A winch's gearmotor sits outboard of a small toothed belt. One part has to carry the motor and keep fingers out of the belt.

Datum: the drum shaft's axis (u aft, v up) and the side plate's outer face. The belt runs from 8.5 to 17.5 mm off the plate. Its lower pulley is on the datum axis, 34 mm across with the belt; the upper one is at u -46, v 129.6, 36 mm across its flanges. Both end 20 mm off the plate. The motor's 25 mm output sleeve comes in on the datum axis, and its face has four M6 threads on a 65 mm circle, at 45 degrees.

The plate offers M5 threads at (-54, -35), (-54, 57), (-9, 137) and (33, -50), with 22.5 mm long spacers on them. It also carries two caps, 44 mm across and 3 mm high: one behind the upper pulley, and one at (41, 129.6) with a 22 mm crown that is 7 mm high and a 7.6 mm screw head on that, up to 9.2 mm. A 10.5 mm screw head at (-72, 104) is 3.3 mm high.

The motor weighs 2.5 kg and reacts with up to 25 N m. Open deck, 30 boats a year, one each.

A shallow tray does both jobs: its floor is the motor's mounting plate and its rim hides the belt. I cut and fold it from 2.5 mm aluminium 5052 and powder-coat it. The walls stop short of each other, so the corners need no welding.

The floor rests on the spacers, 2.5 mm outside the pulleys. The fore and top walls are 21 mm deep over all and end 4 mm from the plate. At 17 mm they would still reach just past the belt's edge, but leave 8 mm: a fingertip gets up to 20 mm into an 8 mm slot (ISO 13857), and the upper pulley turns 4.5 mm behind the outside of the fore wall. Into a 4 mm slot it gets no more than 2 mm. The two walls clear the caps and the screw head under them by 0.7 mm or more. The other two walls are over 30 mm from the belt, so 17 mm is enough there. At 116.5 × 217.5 mm outside, the tray clears the upper pulley's flanges by 2 mm or more.

The 25 N m pass in the plane of the sheet, where it is stiffest. The four motor screws take 25,000 / (4 × 32.5) = 190 N each, and the farthest spacer about 100 N. A 28 mm hole clears the output sleeve.

The model, in CadQuery:

```python
"""Belt guard. Covers the level wind's belt and carries the gearmotor.

X is u and Y is v; PORT and AFT only stand for +X and +Y here.
z = 0 is the floor's outer face, 25 mm off the side plate, and +Z points to the plate.
"""

import math
import cadquery as cq

CLEAR = {3: 3.4, 4: 4.5, 5: 5.5, 6: 6.6, 8: 9, 12: 12.5, 16: 16.5, 20: 20.5}


def polar(radius, angle):
    return radius * math.cos(math.radians(angle)), radius * math.sin(math.radians(angle))


def circle_of(radius, count=4, start=0):
    return [polar(radius, start + 360 * k / count) for k in range(count)]


def folded(plane, start, start_h, end, end_h, thickness, radius):
    """The section of a bent sheet: a floor from start to end, with a wall up at each end."""
    outer = radius + thickness
    return (
        plane.moveTo(start, start_h)
        .lineTo(start, outer)
        .tangentArcPoint((outer, -outer))
        .lineTo(end - outer, 0)
        .tangentArcPoint((outer, outer))
        .lineTo(end, end_h)
        .lineTo(end - thickness, end_h)
        .lineTo(end - thickness, outer)
        .tangentArcPoint((-radius, -radius))
        .lineTo(start + outer, thickness)
        .tangentArcPoint((-radius, radius))
        .lineTo(start + thickness, start_h)
        .close()
    )


SPACERS = [(-54, -35), (-54, 57), (-9, 137), (33, -50)]
GUARD_T = 2.5
GEARBOX_BOLTS = circle_of(32.5, 4, 45)
GUARD, GUARD_H = (-68.5, 48, -65, 152.5), 17  # u from, to; v from, to
GUARD_DEEP = 21  # the fore and top walls, which stand close to the upper pulley: 4 off the plate keeps fingertips out

u0, u1, v0, v1 = GUARD
flat = 2 * GUARD_T + 0.5

across = folded(
    cq.Workplane("XZ", origin=(0, v0 + flat, 0)), u0, GUARD_DEEP, u1, GUARD_H, GUARD_T, 2.5
).extrude(-(v1 - v0 - 2 * flat))
along = folded(
    cq.Workplane("YZ", origin=(u0 + flat, 0, 0)), v0, GUARD_H, v1, GUARD_DEEP, GUARD_T, 2.5
).extrude(u1 - u0 - 2 * flat)

result = (
    across.union(along)
    .copyWorkplane(cq.Workplane("XY"))
    .pushPoints([(0, 0)])
    .circle(14)
    .cutBlind(GUARD_T)
    .pushPoints(GEARBOX_BOLTS)
    .circle(CLEAR[6] / 2)
    .cutBlind(GUARD_T)
    .pushPoints(SPACERS)
    .circle(CLEAR[5] / 2)
    .cutBlind(GUARD_T)
)
```
